Rain that creeps under the edge of a drone's cover must not drip onto the power board in the middle of the hub, so a seal is needed between a flat metal plate and the cover's flat underside, 6 mm above it. Seen from the hub's centre, the cover's raised crown begins at a hexagon 112 mm out to its flats, with corners at 0°, 60° and so on, and a mast's foot comes in to 124 mm from the centre, measured square to the nearest flat. The cover comes off for service and is thin plastic that must not be bowed upward; the hub is vented, so there is no pressure to hold, and 50 are needed a year.

Soft foam suits a thin cover: it closes the gap without lifting the plastic between its screws. The sheet is 8 mm thick in a 6 mm gap, so it is squeezed by a quarter, which also takes up unevenness in the cover.

The ring is a hexagon because the free band is one. Its flats run from 115 to 123 mm, which leaves 3 mm to the crown and at least 1 mm to the mast's foot. At 8 mm wide it is as wide as it is high, so it does not roll over when the cover goes on. The corners are rounded to 20 mm inside and 28 mm outside, which keeps the width even all round.

It is laser-cut in one piece, so there is no joint to leak and no die to pay for at 50 a year. It is glued to the plate, and stays there when the cover comes off.

CAD program (CadQuery, mm):

```python
"""Canopy gasket. Keeps drips off the power board; the hub is vented, not sealed."""

import math
import cadquery as cq

GASKET_IN, GASKET_W, GASKET_T = 115, 8, 8  # foam, squeezed by a quarter


def hexagon(half, radius):
    """Corners at 0°, 60° and so on."""
    return (
        cq.Workplane("XY")
        .polygon(6, 2 * half / math.cos(math.pi / 6))
        .extrude(GASKET_T)
        .edges("|Z")
        .fillet(radius)
    )


gasket = hexagon(GASKET_IN + GASKET_W, 20 + GASKET_W).cut(hexagon(GASKET_IN, 20))

result = gasket
```
